An operator's box with a touch panel and an emergency stop has to hang within reach of a seated person, above a table full of moving stations. Please design the arm that carries it; we make 20 a year.

Datum is the arm's foot on the table. There it stands over a 30 mm cable hole, on a foot plate that will be made to suit your section. The box sits on a plug at the arm's upper end, also made to suit, 280 in front of the foot and 464 above the table. The plug is kept from turning by an M5 screw from the front, 8 below the end. Stations, hoses and leads below the arm need 230 of height above the table.

Five cables, one of 6 mm, three of 4 and one of 3, must run out of sight from the table to the box and must not be bent tighter than 45. The box weighs 4 kg. Someone hitting the stop button pushes 100 N backward, 500 above the table.

Hidden cables and a clear space below suggest one cranked tube. S235 tube, 38 × 4 mm, rises to 288 mm, runs 280 mm forward and rises again to 464 mm. Its underside passes 269 mm above the table, well over the stations.

The push on the button governs. It gives 100 N × 500 mm = 50 N m at the foot; with a section modulus of 3,290 mm³ that is 15 MPa. The box moves back about 0.4 mm, so the panel feels firm. The box's own weight adds only 11 N m, in the other direction.

The 30 mm bore takes all five cables. Two bends with a 60 mm centreline radius, one at each end of the level run, keep the cables above their limit of 45 mm.

A single 5.5 mm hole in front, 8 mm below the upper end, takes the plug's screw. The arm is powder coated after its foot plate is welded on.

The part in FreeCAD (millimetres):

```python
"""Arm."""

import math
import FreeCAD as App
import Part
from FreeCAD import Vector

CLEARANCE = {3: 3.4, 4: 4.5, 5: 5.5, 6: 6.6, 8: 9.0}

ARM_D = 38
ARM_WALL = 4
ARM_BEND = 60
ARM_RISE = 288
ARM_REACH = 280
ARM_TOP = 464
SPIGOT_LOCK = 8


def swept(path, radius):
    profile = Part.Wire([Part.Circle(Vector(0, 0, 0), Vector(0, 0, 1), radius).toShape()])
    return path.makePipeShell([profile], True, False)


# distance from a bend's tangent lines to the middle of its arc
mid = ARM_BEND * (1 - math.sqrt(0.5))

p1 = Vector(0, 0, 0)
p2 = Vector(0, 0, ARM_RISE - ARM_BEND)
p3 = Vector(0, -mid, ARM_RISE - mid)
p4 = Vector(0, -ARM_BEND, ARM_RISE)
p5 = Vector(0, -ARM_REACH + ARM_BEND, ARM_RISE)
p6 = Vector(0, -ARM_REACH + mid, ARM_RISE + mid)
p7 = Vector(0, -ARM_REACH, ARM_RISE + ARM_BEND)
p8 = Vector(0, -ARM_REACH, ARM_TOP)

path = Part.Wire([
    Part.LineSegment(p1, p2).toShape(),
    Part.Arc(p2, p3, p4).toShape(),
    Part.LineSegment(p4, p5).toShape(),
    Part.Arc(p5, p6, p7).toShape(),
    Part.LineSegment(p7, p8).toShape(),
])

arm = swept(path, ARM_D / 2).cut(swept(path, ARM_D / 2 - ARM_WALL))
arm = arm.cut(Part.makeCylinder(
    CLEARANCE[5] / 2,
    ARM_D / 2,
    Vector(0, -ARM_REACH - ARM_D / 2, ARM_TOP - SPIGOT_LOCK),
    Vector(0, 1, 0),
))

result = arm
Part.show(result)
```
